Children charge this flying toy's battery outside it, so the door under the cell is opened with one screwdriver after every flight, and its screw mustn't get lost. Datum: the floor under the toy's middle, in mm, front +x. The shell's 1 mm floor has its underside at z 8.7. The opening in it is 42.8 x 25.8, with a 15 wide nose to x 30.3 and a 14.4 wide tail to x -25.7. At (33.2, 0) an M1.6 threaded insert lies from z 9.7 to 12.7, above a 1.8 hole. The cell's underside is at z 9.85 and needs air. A foam pad, 18 x 10 and 1.5 thick, is glued to the door under the toy's middle and holds the cell up. A 3.5 mm power button at (-5, -16.5) has to stay free. The toy's feet stand at z 0, and a hard landing can put 50 N on the door. We make 100,000 toys a year, with one door each.

One screw and no loose parts means a hook at the other end. The hook is 14 mm wide and reaches 2.9 mm over the rear edge of the opening.

At the front the M1.6 screw passes through a well 3.2 mm across. A washer on the screw's neck is wider than the hole in the well's floor, so the loosened screw drops into the well and stays with the door.

The plate is 0.95 mm of injection-moulded ABS with 20% glass fibre, too limp alone for 50 N over some 60 mm. Two runners, 1.1 mm thick and up to 5.15 mm deep, stiffen it from hook to screw. They end 2.6 mm above the floor, so they touch only in a hard landing, and they stand lower than the screw's head. I estimate that 50 N would bow a door of plain ABS 1.7 mm. The cell lies only 1.15 mm above the plate, with the pad between them, so that door would squeeze the lithium pouch. The glass raises the modulus from about 2200 MPa to 5500. The bow falls to 1.7 x 2200 / 5500 = 0.7 mm and leaves 0.45 mm for the flattened pad, which a test must show. The glass also adds 0.3 g and makes the ABS more brittle, so the same test must show that hook and runners survive hard landings.

Thirteen slots air the cell. Bevelled guides with 0.2 mm of play centre the door as it swings shut. They're 1.2 mm high and would reach the cell from below, so they stand in the opening's nose, beyond the cell's end.

The model, in FreeCAD:

```python
"""Battery door. Hooks over the belly's floor at the rear and carries its captive screw at the front"""

from math import radians, tan

import FreeCAD as App
import Part
from FreeCAD import Vector

WALL = 1
DRAFT = 1
FLOOR = 8.7
TRAY = (66, 42)
CELL = (42, 25, 7.5)  # pouch 752540 with its protection board
CELL_PLAY = 0.4
BAY_X = CELL[0] / 2 + CELL_PLAY
BAY_Y = CELL[1] / 2 + CELL_PLAY
BAY_NOSE, BAY_THROAT = 30.3, 7.5  # the opening runs on under the battery's plug
BAY_TAIL, BAY_NECK = -25.7, 7.2  # and back for the door's hook
DOOR_SCREW, DOOR_SCREW_CLEAR = (33.2, 0), 1.8  # captive M1.6 in a brass insert, since the door is opened for each charge
WELL_D, WELL_FLOOR = 3.2, 6  # the door's well, into which the loosened screw drops 3.5, clear of the belly
INSERT_BOSS = 5.2
DOOR_T = 0.95  # in ABS with 20% glass fibre, since plain ABS would bow into the cell
HOOK_T, HOOK_REACH, DOOR_PLAY = 1.2, 3, 0.2
HOOK_W = 2 * (BAY_NECK - DOOR_PLAY)
RUNNER_T, RUNNER_Y = 1.1, 6.4  # two runners stiffen the door from hook to screw, and are the skids of a hard landing
RUNNER_KEEL = [(BAY_TAIL, 5.2), (-8, 2.6), (12, 2.6), (30, WELL_FLOOR - DOOR_T)]  # x and height of their lower edge
DOOR_RIB, DOOR_RIB_X = (1.2, 25, 1.8), (-8, 8)  # across the runners
DOOR_GUIDE, DOOR_GUIDE_X = (2.4, 1.1, 1.2), 22.8  # bevelled, so that the door centres itself as it is swung shut; in the nose, clear of the cell
DOOR_VENT = (2.4, 10)
DOOR_VENTS = [*[(x, 0, 0) for x in (-20, -15.5, -11, 11, 15.5, 20, 24.5)], *[(x, y, 90) for x in (-15, 0, 15) for y in (-9.3, 9.3)]]  # x, y and turn


def lean(height, angle=DRAFT):
    return height * tan(radians(angle))


def polygon(points):
    return Part.Face(Part.makePolygon(points + points[:1]))


def pin(d, start, end, angle=DRAFT):
    """A round boss or core pin on the screw's axis, of diameter d at its lower, free end."""
    height = start - end
    return Part.makeCone(d / 2 + lean(height, angle), d / 2, height, Vector(*DOOR_SCREW, start), Vector(0, 0, -1))


def rounded(length, width, radius, z):
    x, y = length / 2 - radius, width / 2 - radius
    centres = [(x, y), (-x, y), (-x, -y), (x, -y)]
    arcs = [Part.makeCircle(radius, Vector(u, v, z), Vector(0, 0, 1), 90 * i, 90 * i + 90) for i, (u, v) in enumerate(centres)]
    edges = []
    for arc, following in zip(arcs, arcs[1:] + arcs[:1]):
        edges += [arc, Part.makeLine(arc.Vertexes[-1].Point, following.Vertexes[0].Point)]
    return Part.Wire(edges)


def door_vent():
    """A slot along y, through the door's plate."""
    r, z = DOOR_VENT[0] / 2, FLOOR - DOOR_T
    h = DOOR_VENT[1] / 2 - r
    a, b, c, d = Vector(r, h, z), Vector(-r, h, z), Vector(-r, -h, z), Vector(r, -h, z)
    outline = Part.Wire([
        Part.Arc(a, Vector(0, h + r, z), b).toShape(),
        Part.makeLine(b, c),
        Part.Arc(c, Vector(0, -h - r, z), d).toShape(),
        Part.makeLine(d, a),
    ])
    return Part.Face(outline).extrude(Vector(0, 0, DOOR_T))


def runner_outline(r, z):
    """The outline of one runner, r to each side of its way."""
    knee = RUNNER_KEEL[-1][0]
    tail, bend, tip = Vector(BAY_TAIL + 0.7, RUNNER_Y, z), Vector(knee - 4, RUNNER_Y, z), Vector(DOOR_SCREW[0], WELL_D / 2, z)
    along = (tip - bend).normalize()
    n1, n2 = Vector(0, 1, 0), Vector(-along.y, along.x, 0)
    middle = n1 + n2
    inner = bend - middle * (r / (1 + n1.dot(n2)))
    middle.normalize()
    return Part.Wire([
        Part.makeLine(tail + n1 * r, bend + n1 * r),
        Part.Arc(bend + n1 * r, bend + middle * r, bend + n2 * r).toShape(),
        Part.makeLine(bend + n2 * r, tip + n2 * r),
        Part.Arc(tip + n2 * r, tip + along * r, tip - n2 * r).toShape(),
        Part.makeLine(tip - n2 * r, inner),
        Part.makeLine(inner, tail - n1 * r),
        Part.Arc(tail - n1 * r, tail - Vector(r, 0, 0), tail + n1 * r).toShape(),
    ])


def door_runners():
    """Two deep ribs that meet at the screw's well."""
    under = FLOOR - DOOR_T
    low = min(z for _, z in RUNNER_KEEL)
    runner = Part.makeLoft([runner_outline(RUNNER_T / 2 + lean(under - low, 0.6), under), runner_outline(RUNNER_T / 2, low)], True, True)
    side = RUNNER_KEEL + [(TRAY[0], RUNNER_KEEL[-1][1]), (TRAY[0], under), (BAY_TAIL, under)]
    keel = polygon([Vector(u, 0, w) for u, w in side]).extrude(Vector(0, BAY_Y, 0))
    runner = runner.common(keel)
    return [runner, runner.mirror(Vector(0, 0, 0), Vector(0, 1, 0))]


def door_ribs():
    top, inset = FLOOR - DOOR_T, lean(DOOR_RIB[2])
    length, width, height = DOOR_RIB
    rib = Part.makeLoft([
        rounded(length, width, 0.3, top),
        rounded(length - 2 * inset, width - 2 * inset, 0.3 - inset, top - height),
    ], True, True)
    return [rib.translated(Vector(rib_x, 0, 0)) for rib_x in DOOR_RIB_X]


def door_well():
    return pin(WELL_D, FLOOR, WELL_FLOOR, 0.7)


def door_guides():
    inside = BAY_THROAT - DOOR_PLAY - DOOR_GUIDE[1]
    guide = Part.makeBox(*DOOR_GUIDE, Vector(DOOR_GUIDE_X - DOOR_GUIDE[0] / 2, inside, FLOOR))
    top = [edge for edge in guide.Edges if edge.CenterOfMass.z > FLOOR + DOOR_GUIDE[2] - 0.01]
    guide = guide.makeChamfer(0.6, [edge for edge in top if edge.CenterOfMass.y > inside + 0.1])
    return [guide, guide.mirror(Vector(0, 0, 0), Vector(0, 1, 0))]


def door_hook(back):
    under, tip, w = FLOOR + WALL + 0.1, back - HOOK_REACH, HOOK_W / 2
    side = [(back, FLOOR), (back + HOOK_T + 0.1, FLOOR), (back + HOOK_T, under + HOOK_T), (tip, under + HOOK_T), (tip, under + 0.3), (tip + 0.6, under), (back, under)]
    hook = polygon([Vector(u, -w, h) for u, h in side]).extrude(Vector(0, HOOK_W, 0))
    end = tip + 2 * HOOK_REACH
    plan = [(tip, 1 - w), (tip + 1, -w), (end, -w), (end, w), (tip + 1, w), (tip, w - 1)]
    return hook.common(polygon([Vector(u, v, FLOOR) for u, v in plan]).extrude(Vector(0, 0, 2 * HOOK_REACH)))


x, y, neck, throat, back = BAY_X + WALL, BAY_Y + WALL, BAY_NECK + WALL, BAY_THROAT + WALL, BAY_TAIL + 0.1
half = [(DOOR_SCREW[0] + INSERT_BOSS / 2 + 0.2, 2.8), (BAY_NOSE, throat), (x, throat), (x, y), (-x, y), (-x, neck + 2), (back, neck)]
outline = half + [(u, -v) for u, v in reversed(half)]
plate = polygon([Vector(u, v, FLOOR - DOOR_T) for u, v in outline]).extrude(Vector(0, 0, DOOR_T))
plate = plate.makeFillet(1, [edge for edge in plate.Edges if edge.BoundBox.ZLength > DOOR_T / 2])
vent = door_vent()
plate = plate.cut([vent.rotated(Vector(0, 0, 0), Vector(0, 0, 1), turn).translated(Vector(u, v, 0)) for u, v, turn in DOOR_VENTS])

boss = pin(WELL_D + 2 * DOOR_T, FLOOR - DOOR_T, WELL_FLOOR - DOOR_T)
door = plate.fuse(door_runners() + door_ribs() + [boss]).removeSplitter()
door = door.cut(door_well())
door = door.cut(Part.makeCylinder(DOOR_SCREW_CLEAR / 2, DOOR_T, Vector(*DOOR_SCREW, WELL_FLOOR - DOOR_T)))
door = door.fuse(door_guides() + [door_hook(back)]).removeSplitter()

result = door
Part.show(result)
```
